The last cell of a water electrolyser ends in a plate that takes up to 80 A from a flat cathode screen, 100 mm across, into a copper sheet 160 mm square behind it. A 154 mm square frame seals on its front with a rubber strip passing 10.5 mm to either side of each manifold's centre, and O-rings with a mean radius of 10.25 mm seal on its back inside 23 mm holes in the copper. Electrolyte manifolds of 12 mm pass at (−60, −60) and (60, 60) from the centre, hydrogen manifolds of 8 mm at (55, −55) and (−55, 55), and 8 mm pins at (−69, 38) and (69, −38). It meets potassium hydroxide at 80 °C and hydrogen at 10 bar; 300 a year are wanted.

No further anode lies behind this plate, so it needs no channels and stays flat. A flat sheet also gives both sets of seals a plain face. Current crosses its thickness over a wide area, so conduction sets no minimum.

The copper backs the sheet almost everywhere. Only at the four 23 mm holes is it unsupported, and there the strip in front and the O-ring behind press nearly opposite each other on both sides of each passage, 10.5 and 10.25 mm from its centre. A 0.8 mm sheet is therefore enough. Nickel resists the hot alkali and makes good contact with screen and copper.

The outline is 160 mm square, like the copper, with 3 mm corner radii. Manifold holes are 12 and 8 mm, and pin holes 8.4 mm to slide on easily. Laser cutting needs no die for 300 a year. The sheet is too thin to tumble flat, so its edges are brushed; a burr would hold the sheet off the copper.

The model, in FreeCAD:

```python
"""Cathode end plate."""

import FreeCAD as App
import Part
from FreeCAD import Vector

PACK_W = 160
PACK_R = 3
SHEET_T = 0.8
LIQUID_OFFSET = 60
GAS_OFFSET = 55
LIQUID_D = 12
GAS_D = 8
INLET, OUTLET = (-LIQUID_OFFSET, -LIQUID_OFFSET), (LIQUID_OFFSET, LIQUID_OFFSET)
GAS_OUTLET, GAS_PLUGGED = (GAS_OFFSET, -GAS_OFFSET), (-GAS_OFFSET, GAS_OFFSET)
LIQUID_PORTS = [INLET, OUTLET]
GAS_PORTS = [GAS_OUTLET, GAS_PLUGGED]
PLAY = 0.4  # on the diameter, round the guide pins
PIN_D = 8
PIN_HOLE = PIN_D + PLAY
PIN_X, PIN_Y = 69, 38
PINS = [(-PIN_X, PIN_Y), (PIN_X, -PIN_Y)]


def layer_holes(thickness, liquid_d=LIQUID_D, gas_d=GAS_D, ported=True):
    """The two guide pin holes of a layer, and its four manifold holes."""
    holes = [(p, PIN_HOLE) for p in PINS]
    if ported:
        holes += [(p, liquid_d) for p in LIQUID_PORTS]
        holes += [(p, gas_d) for p in GAS_PORTS]
    return [Part.makeCylinder(d / 2, thickness + 2, Vector(x, y, -1)) for (x, y), d in holes]


thickness = SHEET_T
corner_r = PACK_R
ported = True

holes = layer_holes(thickness, ported=ported)
sheet = Part.makeBox(PACK_W, PACK_W, thickness, Vector(-PACK_W / 2, -PACK_W / 2, 0))
corners = [e for e in sheet.Edges if e.BoundBox.ZLength > thickness / 2]
sheet = sheet.makeFillet(corner_r, corners)
sheet = sheet.cut(Part.makeCompound(holes))

result = sheet
Part.show(result)
```
